- Lower half of a two-blade folding propeller hub. A second yoke faces it 14 mm above, and the blade roots turn between them on 50 mm washers.
- Datum: rotor axis, and the motor's top face as zero height.
- It seats on a 40 mm neck at 20 mm height, with a 12 mm pilot and four M6 screws on a 30 mm circle, at 45° to the blade line. A 10 mm spacer round each screw keeps the two yokes apart.
- Blade pivots lie 58 mm each side. The washers' faces are at 29.5 mm.
- Each pivot is a 10 mm shoulder screw whose shoulder ends 5 mm below the washer's face. Its M8 locknut is 13 mm across flats and 9.2 mm high.
- One key from above must tighten it.
- A 6 × 28 mm stop pin stands between the yokes, 30.5 mm inboard of each pivot.
- Each blade pulls 6.7 kN at 2,700 rpm, half of it on this yoke.
- Outdoors. 480 a year.

The key works only from above, so this yoke has to hold the nut. A slot 13.3 mm wide and 9.5 mm deep grips its flats and hides its full height. That leaves a 6 mm web in the 15.5 mm boss. The shoulder bears on 5 mm of it: 3,350/(10 × 5) = 67 MPa, easy for 7075-T6.

The bosses are 70 mm across, so they back the whole 50 mm washer. An 8 mm thick, 44 mm wide bridge joins them, set 6 mm up so that it lands on the neck while the bosses hang beside it. Round cups, 50 mm wide and 4.5 mm deep, take out weight around the slots.

The stop-pin holes are blind, 7.5 mm deep, so the two yokes shut the pin in with 1 mm of play. The yoke is milled from plate in two set-ups, one from each face, and anodised.

The model, in build123d:

```python
"""Nut yoke."""

from build123d import *

ON_BASE = (Align.CENTER, Align.CENTER, Align.MIN)
CLEARANCE = {3: 3.4, 4: 4.5, 5: 5.5, 6: 6.6, 8: 9, 10: 11}
PILOT_D = 12
HUB_PCD, HUB_SCREWS = 30, 4
PIVOT_R = 58
BOSS_D = 70
BOSS_H = 15.5
BRIDGE_W, BRIDGE_T, BRIDGE_SINK, BRIDGE_BLEND = 44, 8, 6, 6.5
CUP_D, CUP_DEPTH, BOSS_CHAMFER = 50, 9.5, 1
NUT_SLOT, NUT_CUP_DEPTH = (30, 13.3), 4.5  # holds the locknut, so that one key from above sets the friction or frees the blade
PIVOT_BOLT = 10
PIVOT_HOLE = PIVOT_BOLT + 0.1
STOP_R = 30.5
STOP_HOLE, STOP_HOLE_DEPTH = 6.2, 7.5  # blind in both yokes, which shut the pin in


def turned(point, angle):
    return tuple(Vector(*point).rotate(Axis.Z, angle))[:len(point)]


HUB_HOLES = [turned((HUB_PCD / 2, 0), 360 / HUB_SCREWS * (k + 0.5)) for k in range(HUB_SCREWS)]


def yoke_outline():
    with BuildSketch() as outline:
        with GridLocations(2 * PIVOT_R, 0, 2, 1):
            Circle(BOSS_D / 2)
        Rectangle(2 * PIVOT_R, BRIDGE_W)
        fillet(vertices().filter_by(lambda v: abs(abs(v.Y) - BRIDGE_W / 2) < 0.01), BRIDGE_BLEND)
    return outline.sketch


def blade_yoke(cup_depth):
    """Two yokes, face to face, hold the blades. The outer side, with the cups, is z = 0."""
    with BuildPart() as yoke:
        with GridLocations(2 * PIVOT_R, 0, 2, 1):
            Cylinder(BOSS_D / 2, BOSS_H, align=ON_BASE)
        chamfer(edges().group_by(Axis.Z)[0], BOSS_CHAMFER)
        extrude(Pos(0, 0, BRIDGE_SINK) * yoke_outline(), amount=BRIDGE_T)
        with GridLocations(2 * PIVOT_R, 0, 2, 1):
            Cylinder(CUP_D / 2, cup_depth, align=ON_BASE, mode=Mode.SUBTRACT)
            Hole(PIVOT_HOLE / 2)
        with Locations((0, 0, BOSS_H)), GridLocations(2 * (PIVOT_R - STOP_R), 0, 2, 1):
            Hole(STOP_HOLE / 2, STOP_HOLE_DEPTH)
        with Locations(*HUB_HOLES):
            Hole(CLEARANCE[6] / 2)
        Hole(PILOT_D / 2)
    return yoke.part


plain = blade_yoke(NUT_CUP_DEPTH)
with BuildPart() as yoke:
    add(plain)
    with BuildSketch():
        with GridLocations(2 * PIVOT_R, 0, 2, 1):
            SlotOverall(*NUT_SLOT)
    extrude(amount=CUP_DEPTH, mode=Mode.SUBTRACT)

result = yoke.part
```
